Please design the belly cover below the payload bay of our survey drone. It carries no payload, only air loads, but it must come off quickly and let spilt petrol drain.

Datum: the bay's centre on the belly line, with y aft. The hull's opening is 170 mm wide and runs from y -235 to y 165, with 1.6 mm corners. The hull is 1.5 mm thick, and the cover must lie flush. The belly is nearly straight lengthwise and rises about 12 mm towards the opening's sides.

Tabs behind the hull's edge take four M3 screws at x ±30, y -228 and 158. Four hexagon posts, 10 mm across flats, pass through at x ±42, y ±100, and sway up to 2 mm. A camera above the datum looks straight down and needs a clear 50 mm view through a 60 mm glass, bonded inside. We need 100 a year.

The cover continues a doubly curved belly and carries only air loads, so a thin formed shell suits it. At 100 a year a forming tool is cheap. I use polycarbonate, which takes knocks from stones, painted against petrol.

The wall is 1.5 mm, like the hull's, so the two lie flush on the tabs. The cover measures 168.4 x 398.4 mm, which leaves 0.8 mm all round in the opening. That also clears the rounded corners, so its own can stay square.

Four 3.4 mm holes take the screws. The posts measure 11.5 mm over their corners; 16 mm holes leave 2.2 mm round them, more than their sway, and the same gaps drain most of the bay. Alone they would not drain it all: the holes' inner edges lie 0.8 mm above the belly's lowest line, so a puddle of petrol would stay along the middle, with only the narrow joint at the cover's ends to leave by. Two 6 mm drain holes on that line, at x 0, y -220 and 150, one on each side of the glass, let it out. The camera's port is 50 mm, so the 60 mm glass keeps a 5 mm rim to bond on. All openings are drilled after forming.

CAD program (build123d, mm):

```python
"""Payload hatch, in the drone's own frame with z up: the brief's datum lies at x 0, y 30, z 292."""

import math
from functools import cache
from build123d import *

def corners(a, b):
    return [(i * a / 2, j * b / 2) for i in (1, -1) for j in (1, -1)]


PARTING = 0.08
CLEAR = {3: 3.4, 4: 4.5, 5: 5.5, 6: 6.6, 8: 9}  # clearance holes, ISO 273
POD_MID, POD_WALL = 443, 1.5  # height of the widest line, where hull and canopy meet
POD_FULL = {1: 2.3, -1: 2.85}  # fullness of the section above and below it; 2 is an ellipse
POD_PAST, NOSE_DRAFT = {1: 0.08, -1: 0.14}, 0.035  # each half begins past its curve's widest point, for draft
POD = [  # y, half width, height above the widest line, depth below it
    (-1120, 15, 13, 19), (-1100, 58, 40, 42), (-1050, 103, 86, 66), (-960, 147, 147, 95), (-840, 179, 211, 120),
    (-700, 195, 256, 138), (-560, 191, 269, 147), (-400, 178, 264, 151), (-226, 167, 253, 152), (0, 159, 240, 151),
    (200, 152, 226, 151), (345, 146, 212, 147), (432, 134, 198, 118)]
NOSE_Y = POD[0][0]
TAIL_Y = POD[-1][0]
DECK_Z = 388
RAIL_X = 42
RAIL_Y = 30
RAIL_PITCH = 50
HARD_POINT_Y = 2 * RAIL_PITCH
HARD_POINT_WAY = 16
PORT_D = 50
HATCH_HALF, HATCH_Y, HATCH_GAP = 85, (-205, 195), 0.8
HATCH_TABS = (30, -30)
TAB_REACH = 7
DRAIN_Y, DRAIN_D = (-190, 180), 6  # on the belly's lowest line, one on each side of the camera's glass


def through(rows, x, scale=lambda v: v):
    """The sizes at x, on smooth curves that pass through the rows and never overshoot them."""
    at, t = [scale(r[0]) for r in rows], scale(x)
    k = max(0, min(sum(a <= t for a in at) - 1, len(rows) - 2))
    h, f, sizes = at[k + 1] - at[k], (t - at[k]) / (at[k + 1] - at[k]), []
    for column in list(zip(*rows))[1:]:
        rates = [(b - a) / (q - p) for a, b, p, q in zip(column, column[1:], at, at[1:])]
        slopes = [rates[0], *(2 * a * b / (a + b) if a * b > 0 else 0 for a, b in zip(rates, rates[1:])), rates[-1]]
        sizes.append((1 - f) ** 2 * ((1 + 2 * f) * column[k] + f * h * slopes[k]) + f * f * ((3 - 2 * f) * column[k + 1] + (f - 1) * h * slopes[k + 1]))
    return sizes


def spread(a, b, count):
    return [a + (b - a) * k / (count - 1) for k in range(count)]


def ease(t):
    t = min(max(t, 0), 1)
    return t * t * (3 - 2 * t)


def outline(*runs):
    """A closed wire: a spline through each list of points, and straight lines between the lists and to single points."""
    runs = [[Vector(p) for p in r] if isinstance(r, list) else [Vector(r)] for r in runs]
    edges = []
    for run, following in zip(runs, runs[1:] + runs[:1]):
        if len(run) > 1:
            edges.append(Edge.make_spline(run, parameters=[float(k) for k in range(len(run))]))
        if (run[-1] - following[0]).length > 1e-6:
            edges.append(Edge.make_line(run[-1], following[0]))
    return Wire(edges)


def superellipse(share, full):
    return max(1 - abs(share) ** full, 0) ** (1 / full)


def arch(half, high, full, past=0.0):
    """A superellipse from (half, 0) over (0, high) to (-half, 0). It begins the share past above its widest point."""
    wide = superellipse(past, full)
    turns = [(math.cos(a), math.sin(a)) for a in spread(math.atan2(past, wide), math.atan2(past, -wide), 21)]
    return [(half * c / r / wide, high * (s / r - past) / (1 - past)) for c, s in turns for r in [(abs(c) ** full + abs(s) ** full) ** (1 / full)]]


def block(x, y, z, mode=Mode.ADD):
    """A box between the given limits."""
    with Locations((sum(x) / 2, sum(y) / 2, sum(z) / 2)):
        return Box(abs(x[1] - x[0]), abs(y[1] - y[0]), abs(z[1] - z[0]), mode=mode)


def pin(start, way, d, length, mode=Mode.ADD):
    """A cylinder from a point along a direction."""
    with Locations(Plane(start, z_dir=way).location):
        return Cylinder(d / 2, length, align=(Align.CENTER, Align.CENTER, Align.MIN), mode=mode)


def drill(start, way, d, depth):
    return pin(start, way, d, depth, Mode.SUBTRACT)


def on(point, way, x_dir=None):
    """The place whose z points along way."""
    return Plane(point, x_dir=x_dir, z_dir=way).location


def spot(place, x=0.0, y=0.0, z=0.0):
    return (place * Pos(x, y, z)).position


Y = Vector(0, 1, 0)
Z = Vector(0, 0, 1)
FAR = 3000


def from_nose(y):
    return math.sqrt(max(y - NOSE_Y + 1.5, 0))


@cache
def pod_row(y, wall=0.0):
    """Half width, height and depth at y, wall inside the outer surface."""
    if not wall:
        return through(POD, y, from_nose)
    rows = [[v - wall * math.cos(a) for v in through(POD, y + wall * math.sin(a), from_nose)] for a in spread(-1.5, 1.5, 13)]
    return [min(column) for column in zip(*rows)]


def pod_arch(y, side, wall=0.0):
    """Half the pod's section; its ends run just past the seam."""
    half, high, deep = pod_row(y, wall)
    return [Vector(x, y, POD_MID + side * (z if z > 0.1 else -0.6)) for x, z in arch(half, high if side > 0 else deep, POD_FULL[side], POD_PAST[side])]


def pod_z(x, y, side=1, wall=0.0):
    (half, high, deep), full, past = pod_row(y, wall), POD_FULL[side], POD_PAST[side]
    return POD_MID + side * (high if side > 0 else deep) * (superellipse(x / half * superellipse(past, full), full) - past) / (1 - past)


@cache
def pod_half(side, wall=0.0):
    """The pod above (1) or below (-1) its widest line, with a skirt past that line. With wall: the room inside."""
    wires, skirt = [], 14 if wall else 8
    for turn in spread(0.08, 2.95, 48):
        y = NOSE_Y + wall + (TAIL_Y + 12 - NOSE_Y - wall) * (math.cos(0.08) - math.cos(turn)) / (math.cos(0.08) - math.cos(2.95))
        lean = NOSE_DRAFT * ease((NOSE_Y + 120 - y) / 120)
        points = [p + Y * (lean * side * (p.Z - POD_MID)) for p in pod_arch(y, side, wall)]
        wires.append(outline(points, points[-1] + Vector(-0.07, -lean, -side) * skirt, points[0] + Vector(0.07, -lean, -side) * skirt))
    return Solid.make_loft(wires)


@cache
def pod_shell(side):
    with BuildPart() as shell:
        add(pod_half(side))
        block((-FAR, FAR), (-FAR, TAIL_Y), (POD_MID + side * PARTING, POD_MID + side * FAR), Mode.INTERSECT)
        add(pod_half(side, POD_WALL), mode=Mode.SUBTRACT)
    return shell.part


def on_belly(x, y, wall=0.0):
    """A place on the belly, its z pointing out and its y along the pod."""
    out = Vector(pod_z(x + 0.5, y, -1) - pod_z(x - 0.5, y, -1), pod_z(x, y + 0.5, -1) - pod_z(x, y - 0.5, -1), -1).normalized()
    return on(Vector(x, y, pod_z(x, y, -1)) - out * wall, out, Y.cross(out))


HATCH_SEATS = [on_belly(x, y) * Rot(0, 0, turn) for y, turn in zip(HATCH_Y, (0, 180)) for x in HATCH_TABS]
HARD_POINTS = [(x, RAIL_Y + y) for x, y in corners(2 * RAIL_X, 2 * HARD_POINT_Y)]
HATCH_HOLES = [(seat * Pos(0, TAB_REACH, 0), CLEAR[3]) for seat in HATCH_SEATS]
HATCH_WAYS = [(on((x, y, pod_z(x, y, -1)), -Z), d) for (x, y), d in (*((p, HARD_POINT_WAY) for p in HARD_POINTS), *((((0, y), DRAIN_D)) for y in DRAIN_Y), ((0, RAIL_Y), PORT_D))]  # those of the posts also drain the bay, but for a puddle along its middle, which the drains let out


def pierce(places):
    for place, d in places:
        drill(spot(place, z=3), -Plane(place).z_dir, d, 8)


with BuildPart() as hatch:
    add(pod_shell(-1))
    block((HATCH_GAP - HATCH_HALF, HATCH_HALF - HATCH_GAP), (HATCH_Y[0] + HATCH_GAP, HATCH_Y[1] - HATCH_GAP), (0, DECK_Z), Mode.INTERSECT)
    pierce(HATCH_HOLES + HATCH_WAYS)

result = hatch.part
```
